In a ukulele's tuner, a hand-turned worm drives this gear, which turns the string's post. The reduction must be at least 11 to 1. The worm is single start, right hand, with a lead of 2.55 mm, 6.4 mm across and 4.8 mm at its pitch line. Its axis is 8.4 mm from the post's and 6 mm above the head's back. The post is 4.95 mm thick with two flats 4.3 mm apart, which begin at shoulders 2.75 mm up that the gear seats on, and ends at 7.5 mm, where a screw with a 5.6 mm head holds the gear. A loose washer below reaches up to 2.5 mm. Fixed corners stand 6.9 mm from the post's axis. The string loads the gear with 240 N mm, all the time. Greased, open to room dust. Yearly need: 240.

The worm's lead fixes the tooth size at module 0.8, and the corners 6.9 mm away limit the diameter. Fourteen teeth give an outside radius of 6.7 mm and a ratio of 14 to 1; a fifteenth would make it 7.1 mm and strike the corners. So few teeth would be undercut at the root, so I shift the profile outward by 0.3 module.

The load is 240 / 5.7 = 42 N on teeth 3 mm wide, roughly 60 MPa at the root, which brass carries. Brass also runs well on a greased steel worm. The teeth are helical, to suit the worm's 9.6 degree lead angle, but have no throat. They can be hobbed straight through, at the price of a small contact area.

Below the teeth an 8 mm hub reaches down to 2.75 mm, leaving 0.25 mm of play over the washer. It is smaller than the tooth root, so the hob runs clear. The bore is broached with flats 4.4 mm apart.

The part in FreeCAD (millimetres):

```python
"""Worm wheel."""

from math import acos, asin, cos, degrees, pi, radians, sin, sqrt, tan

import FreeCAD as App
import Part
from FreeCAD import Vector

base_t = 1.5
bracket_h = 10.5
module, teeth, shift, backlash, pressure_angle = 0.8, 14, 0.3, 0.1, 20
worm_d = 6.4
worm_z = 6
lead_angle = degrees(asin(module / (worm_d - 2 * module)))
wheel_pitch_r = module * teeth / 2 / cos(radians(lead_angle))
wheel_r = wheel_pitch_r + module * (1 + shift)
wheel_t, hub_d = 3, 8
nylon_t, post_float = 1, 0.25  # washer under the wheel, and the post's end play
hub_z = base_t + nylon_t + post_float
journal_bore = 5
flats = 4.4


def wheel_section():
    """Involute teeth, one of them on the X axis."""
    angle = radians(pressure_angle)
    involute = lambda r: tan(a := acos(min(1, wheel_pitch_r * cos(angle) / r))) - a
    at_pitch = (module * (pi / 2 + 2 * shift * tan(angle)) - backlash) / (module * teeth)
    root = wheel_r - 2.25 * module
    radii = [wheel_pitch_r * cos(angle), wheel_pitch_r, (wheel_pitch_r + wheel_r) / 2, wheel_r]

    def point(r, side, k):
        a = 2 * pi * k / teeth + side * (at_pitch + involute(wheel_pitch_r) - involute(r))
        return Vector(r * cos(a), r * sin(a), 0)

    def flank(points):
        curve = Part.BSplineCurve()
        curve.interpolate(points)
        return curve

    curves = []
    for k in range(teeth):
        curves += [
            Part.LineSegment(point(root, -1, k), point(radii[0], -1, k)),
            flank([point(r, -1, k) for r in radii]),
            Part.Arc(point(wheel_r, -1, k), point(wheel_r, 0, k), point(wheel_r, 1, k)),
            flank([point(r, 1, k) for r in radii[::-1]]),
            Part.LineSegment(point(radii[0], 1, k), point(root, 1, k)),
            Part.Arc(point(root, 1, k), point(root, 0, k + 0.5), point(root, -1, k + 1)),
        ]
    return Part.Wire([curve.toShape() for curve in curves])


def wheel_bore():
    r, y = journal_bore / 2, flats / 2
    x = sqrt(r**2 - y**2)
    curves = [
        Part.Arc(Vector(x, -y, 0), Vector(r, 0, 0), Vector(x, y, 0)),
        Part.LineSegment(Vector(x, y, 0), Vector(-x, y, 0)),
        Part.Arc(Vector(-x, y, 0), Vector(-r, 0, 0), Vector(-x, -y, 0)),
        Part.LineSegment(Vector(-x, -y, 0), Vector(x, -y, 0)),
    ]
    profile = Part.Wire([curve.toShape() for curve in curves])
    return Part.Face(profile).extrude(Vector(0, 0, bracket_h))


twist = degrees(wheel_t * tan(radians(lead_angle)) / wheel_pitch_r)
sections = [
    wheel_section()
    .rotated(Vector(0, 0, 0), Vector(0, 0, 1), side * twist / 2)
    .translated(Vector(0, 0, worm_z + side * wheel_t / 2))
    for side in (-1, 1)
]
hub = Part.makeCylinder(hub_d / 2, worm_z - hub_z, Vector(0, 0, hub_z))
wheel = Part.makeLoft(sections, True, True).fuse(hub).cut(wheel_bore())

result = wheel
Part.show(result)
```
